A status light runs round the back of a robot's head, behind a translucent strip. This part holds the LED tape behind that strip.

- Strip: 3 mm thick and 21 mm high, flush with the head's skin. In plan it is a rounded U, about 206 mm to each side at its front ends and 193 mm to the rear of the robot's middle.
- The strip climbs toward the rear. Seen from the side, its lower edge lies on an arc through 958 mm above the floor at 55 mm ahead of the middle, 1,013 at 90 mm behind and 1,036 at 215 mm behind, the last point being beyond the strip.
- Tape: self-adhesive, 8 mm wide, 1.9 mm thick, 2 W, starting 48 mm ahead of the middle on both sides.
- The light should look even, without single dots.
- The head cover begins at the strip's upper edge.
- Part and strip go into the head as one unit.
- 2,000 a year.

Even light needs distance between LEDs and strip, and that distance must hold along a line that curves in plan and climbs as well. A bent strip of sheet would not follow it, so I mould the part in PC-ABS, in white to throw stray light forward.

The section is an angle, 2 mm thick. The upright leg holds the tape 13 mm under the head's skin. With 1.9 mm of tape and 3 mm of strip, 8 mm remain for the light to spread. Whether that hides the dots is to be tested.

The foot reaches out to the strip's inner face, less 0.1 mm for glue, and is bonded there along the lower edge. It also closes the gap below, so that no light falls out past the strip's lower edge. Above, the space between strip and leg stays open to the head, 10 mm wide, and so do its two front ends. Light is lost there and may make the head cover glow above the strip; that is to be tested too. If it does, opaque tape inside the cover stops it.

The upright leg is 18 mm high over the strip's lower edge and ends 3 mm below the head cover. A flat at the back, 0.7 mm deep and about 130 mm long, takes the gate. There the gap to the strip grows to 0.8 mm at the foot's lower edge, so the glue must be one that fills it.

The part in build123d (millimetres):

```python
"""Light carrier. A white angle behind the light strip, bonded to it by its foot; it holds the LED tape facing outward."""

import math
from bisect import bisect
from functools import cache
from itertools import accumulate
from build123d import *

WALL = 3
BOND = 0.1  # glue line
GATE_FLAT = 0.7
TOWER = [
    (15, 220, 262, 262, 4.3, 5.6),
    (80, 225.5, 267.5, 267.5, 4.2, 5.7),
    (190, 229, 271, 271, 4, 5.7),
    (330, 229.5, 271.5, 271.5, 3.7, 5.7),
    (570, 229.5, 268, 271, 3.55, 5.6),
    (750, 228.5, 261, 269.5, 3.5, 5.5),
    (858, 225.5, 251, 268, 3.55, 5.4),
    (936, 211, 240, 238, 3.7, 4.8),
    (1000, 198, 226, 205, 3.9, 4.2),
    (1045, 189, 216, 189, 3.9, 3.9),
    (1100, 170, 200, 162, 3.9, 3.6),
]
FAR = 300  # beyond the skin on every side
SHOULDER_Z = 858
SCOOP_Y, SCOOP_R = 45, 100  # with SHOULDER_Z they set the front end of the strip's lower edge
STRIP_LINE = [(SCOOP_Y - SCOOP_R, SHOULDER_Z + SCOOP_R), (90, 1013), (215, 1036)]  # lower edge of the light strip
STRIP_H = 21
LIGHT_DEPTH = 13
LIGHT_CARRIER = (18, 2)
TAPE_START_Y = -48
SIDES = (-1, 1)


def front_view(y):
    """The sketch plane across the robot at y: x to the right, z up; it extrudes toward the front."""
    return Plane.XZ.offset(-y)


def between(rows, z):
    """The row at height z, on curves through the given rows that never overshoot them."""
    k = min(max(bisect([row[0] for row in rows], z) - 1, 0), len(rows) - 2)
    step = rows[k + 1][0] - rows[k][0]
    t, sizes = (z - rows[k][0]) / step, []
    for i in range(1, len(rows[0])):
        rates = [(b[i] - a[i]) / (b[0] - a[0]) for a, b in zip(rows, rows[1:])]
        slopes = [rates[0], *(2 * p * q / (p + q) if p * q > 0 else 0 for p, q in zip(rates, rates[1:])), rates[-1]]
        sizes.append(rows[k][i] + ease(t) * (rows[k + 1][i] - rows[k][i]) + step * t * (1 - t) * ((1 - t) * slopes[k] - t * slopes[k + 1]))
    return sizes


def ease(t):
    t = min(max(t, 0), 1)
    return t * t * (3 - 2 * t)


def half_oval(a, b, fullness, count):
    """Evenly spaced points of half a superellipse, from (a, 0) over (0, b) to (-a, 0)."""
    fine = []
    for k in range(601):
        c, s = math.cos(k * math.pi / 600), math.sin(k * math.pi / 600)
        r = (abs(c) ** fullness + abs(s) ** fullness) ** (-1 / fullness)
        fine.append((a * r * c, b * r * s))
    run = [0, *accumulate(map(math.dist, fine, fine[1:]))]
    points = [(a, 0)]
    for k in range(1, count):
        i = bisect(run, run[-1] * k / count) - 1
        t = (run[-1] * k / count - run[i]) / (run[i + 1] - run[i])
        points.append(tuple(p + t * (q - p) for p, q in zip(fine[i], fine[i + 1])))
    return [*points, (-a, 0)]


def plan(z, end, count=26):
    """The tower's outline at height z: its front half (end = -1) or its rear half."""
    half, front, back, full_front, full_back = between(TOWER, z)
    return [Vector(x, y, z) for x, y in half_oval(half, -front if end < 0 else back, full_front if end < 0 else full_back, count)]


def plan_wire(z, depth):
    """The closed outline at height z, the given depth under the skin."""
    edges = []
    for end in SIDES:
        ring, above, points = plan(z, end), plan(z + 1, end), []
        for k, point in enumerate(ring):
            along = ring[k + 1] - ring[k - 1] if 0 < k < len(ring) - 1 else Vector(0, end if k == 0 else -end, 0)
            out = Vector(along.Y, -along.X, 0).normalized() * end
            points.append(point - out * (depth * math.hypot(1, (above[k] - point).dot(out))))
        step = (points[1] - points[0]).length
        edges.append(Edge.make_spline(points, [Vector(0, end * step, 0), Vector(0, -end * step, 0)], parameters=list(range(len(points))), scale=False))
    return Wire(edges)


@cache
def skin(depth=0):
    """The tower as one smooth solid, the given depth under its skin."""
    low, high, count = TOWER[0][0], TOWER[-1][0], 24
    return Solid.make_loft([plan_wire(low + (high - low) * k / count, depth) for k in range(count + 1)])


def strip_edge(rise):
    return [(y, z + rise) for y, z in STRIP_LINE]


def strip_band(low, high, outer, inner, start=0):
    """A band round the back of the head, between two heights over the light strip's lower edge and two depths under the skin."""
    lower, upper = strip_edge(low), strip_edge(high)
    with BuildPart() as band:
        with BuildSketch(Plane.YZ):
            with BuildLine():
                ThreePointArc(*lower)
                ThreePointArc(*upper)
                Line(lower[0], upper[0])
                Line(lower[-1], upper[-1])
            make_face()
        extrude(amount=FAR, both=True)
        if start:
            split(bisect_by=front_view(start), keep=Keep.BOTTOM)
        add(skin(outer), mode=Mode.INTERSECT)
        add(skin(inner), mode=Mode.SUBTRACT)
    return band.part


height, t = LIGHT_CARRIER
with BuildPart() as carrier:
    add(strip_band(0, height, WALL + BOND, LIGHT_DEPTH + t, TAPE_START_Y))
    add(strip_band(t, STRIP_H, 0, LIGHT_DEPTH), mode=Mode.SUBTRACT)
    split(bisect_by=front_view(carrier.part.bounding_box().max.Y - GATE_FLAT))  # flat for the gate

result = carrier.part
```
